In a small jet aircraft, a duct leads 700 °C exhaust down from the engine to a flat outlet; this is its left side. Datum is the centre of the duct's mouth, with distances aft and down. The inner face stands 40 mm from the centreline at the mouth, widens evenly to 65 mm at 254 mm aft and then runs parallel. Roof and floor are 0.5 mm sheets lying 40 mm above and below the datum at the mouth. After 20 mm they drop in S-curves, the roof at 30° and the floor at 15°, to a passage 37 mm high about a line 66 mm down. They end in 22 mm arcs about a nozzle pivot 302 mm aft and 66 mm down, where a 7 mm boss passes through and takes up to 55 N from the nozzle and its pushrod. The nozzle turns 0.6 mm outside the arcs and 1 mm outside this wall. Supports join it 6 and 124 mm aft. Two are required yearly.

Gas at 700 °C asks for stainless steel, and every gram of duct sits far back. I use 0.5 mm sheet of 316.

The roof and floor already make the S-curve by bending, so the side can stay flat and carry that curve in its cut outline. It needs only one bend, 5.6° at 2 mm radius, where the widening ends 254 mm aft. A wall curved in both directions would need a forming tool.

The outline follows the outer faces of roof and floor, so the wall covers their edges and each corner can be welded from outside. At the rear it follows the arcs about the pivot. The welds along these arcs, and for 10 mm ahead of them, are ground flush, as a proud bead would jam the nozzle, whose front lip swings that far. A 7.2 mm hole there takes the boss, which is welded in from the inside, clear of the nozzle. Laser cutting gives outline and hole in one go.

The model, in CadQuery:

```python
"""Left duct wall, in the aircraft's axes: x to the left, y aft, z up. The brief's datum, the centre of the duct's mouth, is at (0, 978, 86)."""

import math
import cadquery as cq

ENGINE_Z = 86
NOZZLE_Y = 1280
NOZZLE_Z = 20
DUCT_Y, DUCT_T, MOUTH, SLOT = 978, 0.5, 40, (65, 18.5)  # half of the square mouth; half-width and half-height of the flat end
DUCT_LEAD, FLARE_END, FLARE_R = 20, 1232, 2  # level run behind the mouth; where the walls turn parallel, and their bend
S_BENDS = {1: (30, 150), -1: (15, 250)}  # roof and floor: slope, radius
KNUCKLE_R = 22
KNUCKLE_ANGLE = 28
KNUCKLE_BEND = 1
PIVOT_BOSS = (7, 5, 0.5)


def sin(a): return math.sin(math.radians(a))


def cos(a): return math.cos(math.radians(a))


def tan(a): return math.tan(math.radians(a))


def side_step(p, heading, s):
    """The point at s to the left of p."""
    return (p[0] - sin(heading) * s, p[1] + cos(heading) * s)


def skin(path, s, start=(0, 0), heading=0):
    """One face of a bent sheet, at s to the left of its middle: corners, with an arc's midpoint or None for a line between them.
    path: lengths of flats and (angle, inside radius) of bends, along the middle of the sheet."""
    p, nodes = start, [side_step(start, heading, s)]
    for step in path:
        if isinstance(step, tuple):
            r = math.copysign(step[1] + DUCT_T / 2, step[0])
            centre = side_step(p, heading, r)
            nodes += [side_step(centre, heading + step[0] * f, s - r) for f in (0.5, 1)]
            heading += step[0]
            p = side_step(centre, heading, -r)
        else:
            p = (p[0] + cos(heading) * step, p[1] + sin(heading) * step)
            nodes += [None, side_step(p, heading, s)]
    return nodes


def outline(plane, a, b):
    """Closed profile between two skins."""
    nodes = a + [None] + b[::-1]
    sketch = cq.Workplane(plane).moveTo(*nodes[0])
    for mid, end in zip(nodes[1::2], nodes[2::2]):
        sketch = sketch.threePointArc(mid, end) if mid else sketch.lineTo(*end)
    return sketch.close()


PIVOT_X = SLOT[0] + DUCT_T + PIVOT_BOSS[2]
FLARE = math.degrees(math.atan2(SLOT[0] - MOUTH, FLARE_END - DUCT_Y))
FLARE_TAKE = (FLARE_R + DUCT_T / 2) * tan(FLARE / 2)


def wall_x(y):
    """Inner face of the duct's left wall."""
    return MOUTH + (min(y, FLARE_END) - DUCT_Y) * tan(FLARE)


def duct_path(side):
    """Flats and bends of the roof (1) or the floor (-1), from the mouth to the knuckle."""
    (slope, radius), half, a = S_BENDS[side], DUCT_T / 2, KNUCKLE_ANGLE
    ramp = (ENGINE_Z - NOZZLE_Z + side * (MOUTH - SLOT[1]) - 2 * (radius + half) * (1 - cos(slope))) / sin(slope)
    step = ((KNUCKLE_R + half) * cos(a) - SLOT[1] - half - (KNUCKLE_BEND + half) * (1 - cos(a))) / sin(a)
    level = NOZZLE_Y - (KNUCKLE_R + KNUCKLE_BEND + DUCT_T) * sin(a) - step * cos(a) - DUCT_Y - DUCT_LEAD - 2 * (radius + half) * sin(slope) - ramp * cos(slope)
    return [DUCT_LEAD, (-slope, radius), ramp, (slope, radius), level, (side * a, KNUCKLE_BEND), step, (-2 * side * a, KNUCKLE_R)]


def duct_skin(side):
    """Outer face of the roof (1) or the floor (-1)."""
    return skin(duct_path(side), side * DUCT_T / 2, (DUCT_Y, ENGINE_Z + side * (MOUTH + DUCT_T / 2)))


def make_left_duct_wall():
    path = [(FLARE_END - DUCT_Y + 1) / cos(FLARE) - FLARE_TAKE, (FLARE, FLARE_R), NOZZLE_Y + KNUCKLE_R - FLARE_END]
    start = (wall_x(DUCT_Y - 1) + DUCT_T / 2, DUCT_Y - 1)
    inner, outer = [skin(path, s, start, 90 - FLARE) for s in (DUCT_T / 2, -DUCT_T / 2)]
    plan = outline("XY", inner, outer).extrude(200, both=True)
    pivot_hole = (
        cq.Workplane("YZ", origin=(PIVOT_X - 5, NOZZLE_Y, NOZZLE_Z))
        .circle((PIVOT_BOSS[0] + 0.2) / 2)
        .extrude(6)
    )
    return (
        outline("YZ", duct_skin(1), duct_skin(-1))
        .extrude(PIVOT_X)
        .intersect(plan)
        .cut(pivot_hole)
    )


result = make_left_duct_wall()
```
